This is the fixed body of a small aircraft motor. It joins bearings, stator and airframe. Heights z run from the mounting face; angles start at the lead exit.

- Airframe: four M3 screws at 45° and every 90°, alternately 9.5 and 12.5 mm from the axis, entering 3 to 4 mm.
- Two bearings, 9 mm outside, at z = 1 to 5 and 23 to 27. Each takes 62 N radially; the rear one also 20 N forward.
- Stator: 11 mm bore, z = 12 to 26, with a key 1.5 wide and 0.4 high at 90°. Torque 0.38 N m.
- Windings reach back to z = 5.2, outside radius 7.4.
- A 35 mm can turns from z = 9.9.
- Rubber lead exit: 10.2 × 4.2 mm, centred at z = 4.25.
- A 7 mm E-clip, 0.6 thick, slides onto the shaft at z = 0 from 270°, after assembly.
- Cooling air must escape sideways.
- 5,000 a year.

Bearing seats and stator seat must share one axis, so I turn the base from 6061-T6 bar and mill the rest. A 3.3 mm floor takes the M3 threads. From it rises a tube, 12 mm across, that steps down to 10.92 at z = 12; the step locates the stator and the 0.08 mm is for the bond.

The bearing seats are 8.99 mm, since a tighter press would pinch the balls. Shoulders at z = 5 and 23 stop the rings. The keyway leaves only 0.5 mm of wall over the front seat, which I accept because the core surrounds most of it.

The skirt ends at z = 9.3, 0.6 mm short of the can. Four slots, 17.4 × 1.9 mm, let air out, and one is opened for the leads. Three 7 mm floor vents add area where the airframe is open behind them; there is none under the leads. A way 0.8 mm deep leads from the vent at 270° to the shaft, so the clip slides in without standing above the face.

The part in CadQuery (millimetres):

```python
"""Base."""

import math
import cadquery as cq

BODY_D = 35
LEAD_IN = 0.3
BEARING_D, BEARING_W = 9, 4
REAR_BEARING_Z, FRONT_BEARING_Z = 1, 23
BEARING_SEAT_D = BEARING_D - 0.01  # N7; a tighter seat would pinch the balls
STATOR_BORE = 11
STACK_Z = 12
KEY_W, KEY_H, KEY_ANGLE = 1.5, 0.4, 90
BASE_L, BASE_CHAMFER = 9.3, 1.4
BASE_BORE, FLOOR = 32, 3.3
SLOTS, SLOT_L, SLOT_W = 4, 17.4, 1.9
SLOT_Z = FLOOR + SLOT_W / 2
EXIT_H = 4.2  # the middle of the slot at 0° is opened for the grommet, since 1.9 leaves no room for rubber round a lead
TUBE_D, TUBE_BORE = 12, 7.6
TUBE_END = FRONT_BEARING_Z + BEARING_W
STATOR_SEAT_D = STATOR_BORE - 0.08  # bond line, wider than a punched bore strays
KEYWAY_W, KEYWAY_DEPTH = KEY_W + 0.2, KEY_H + 0.1
MOUNT_THREAD, MOUNT_SPANS, MOUNT_ANGLE = 3, (19, 25), 45  # standard 19 x 25 mm M3 motor mount; screws enter 3 to 4 mm
VENT_D, VENT_CIRCLE, VENT_ANGLES = 7, 23, (90, 180, 270)  # the floor is closed under the leads
CLIP_WAY_W, CLIP_WAY_DEPTH, CLIP_WAY_ANGLE = 7.6, 0.8, 270  # the clip slides in from the vent at 270°
LEAD_SPACING = 3
GROMMET_X, GROMMET_W = 13.5, 2 * LEAD_SPACING + EXIT_H  # 1.2 mm of rubber all round each lead


def polar(radius, angle):
    return radius * math.cos(math.radians(angle)), radius * math.sin(math.radians(angle))


def round_the_axis(count, first=0):
    return [first + 360 * k / count for k in range(count)]


def facing(angle, radius, z):
    """A plane that faces outward at that angle; its x runs round the motor and its y along the axis."""
    return cq.Plane(origin=(*polar(radius, angle), z), xDir=(*polar(1, angle + 90), 0), normal=(*polar(1, angle), 0))


def half_section(points):
    """A closed outline of (radius, z) points, to be revolved."""
    return cq.Workplane("XZ").polyline(points).close()


MOUNT_HOLES = [polar(MOUNT_SPANS[k % 2] / 2, a) for k, a in enumerate(round_the_axis(4, MOUNT_ANGLE))]
VENT_HOLES = [polar(VENT_CIRCLE / 2, a) for a in VENT_ANGLES]


def exit_outline(wider=0):
    """The leads' exit, on the plane of the grommet's inner end."""
    return cq.Workplane(facing(0, GROMMET_X, SLOT_Z)).slot2D(GROMMET_W + 2 * wider, EXIT_H + 2 * wider)


body, seat, stator = BODY_D / 2, BEARING_SEAT_D / 2, STATOR_SEAT_D / 2
rear_shoulder = REAR_BEARING_Z + BEARING_W
base = half_section([
    (seat + LEAD_IN, 0), (body - BASE_CHAMFER, 0), (body, BASE_CHAMFER), (body, BASE_L),
    (BASE_BORE / 2, BASE_L), (BASE_BORE / 2, FLOOR), (TUBE_D / 2, FLOOR), (TUBE_D / 2, STACK_Z),
    (stator, STACK_Z), (stator, TUBE_END - LEAD_IN), (stator - LEAD_IN, TUBE_END),
    (seat + LEAD_IN, TUBE_END), (seat, TUBE_END - LEAD_IN), (seat, FRONT_BEARING_Z),
    (TUBE_BORE / 2, FRONT_BEARING_Z), (TUBE_BORE / 2, rear_shoulder), (seat, rear_shoulder), (seat, LEAD_IN),
]).revolve(360, (0, 0, 0), (0, 1, 0))
# Air slots through the skirt
for angle in round_the_axis(SLOTS):
    base = base.cut(cq.Workplane(facing(angle, body, SLOT_Z)).slot2D(SLOT_L, SLOT_W).extrude(-body / 3))
# Exit for the leads
base = base.cut(exit_outline().extrude(body - GROMMET_X))
# Vents and mounting threads in the floor
base = base.cut(cq.Workplane("XY").pushPoints(VENT_HOLES).circle(VENT_D / 2).extrude(FLOOR))
base = base.cut(cq.Workplane("XY").pushPoints(MOUNT_HOLES).circle(MOUNT_THREAD / 2).extrude(FLOOR))
# Way for the clip
base = base.cut(
    cq.Workplane("XY")
    .pushPoints([polar(VENT_CIRCLE / 4, CLIP_WAY_ANGLE)])
    .slot2D(VENT_CIRCLE / 2 + CLIP_WAY_W, CLIP_WAY_W, CLIP_WAY_ANGLE)
    .extrude(CLIP_WAY_DEPTH)
)
# Keyway that clocks the stator
base = base.cut(
    cq.Workplane(facing(KEY_ANGLE, STATOR_BORE / 2 - KEYWAY_DEPTH, (STACK_Z + TUBE_END) / 2))
    .slot2D(TUBE_END - STACK_Z + KEYWAY_W, KEYWAY_W, 90)
    .extrude(TUBE_D / 2)
)

result = base
```
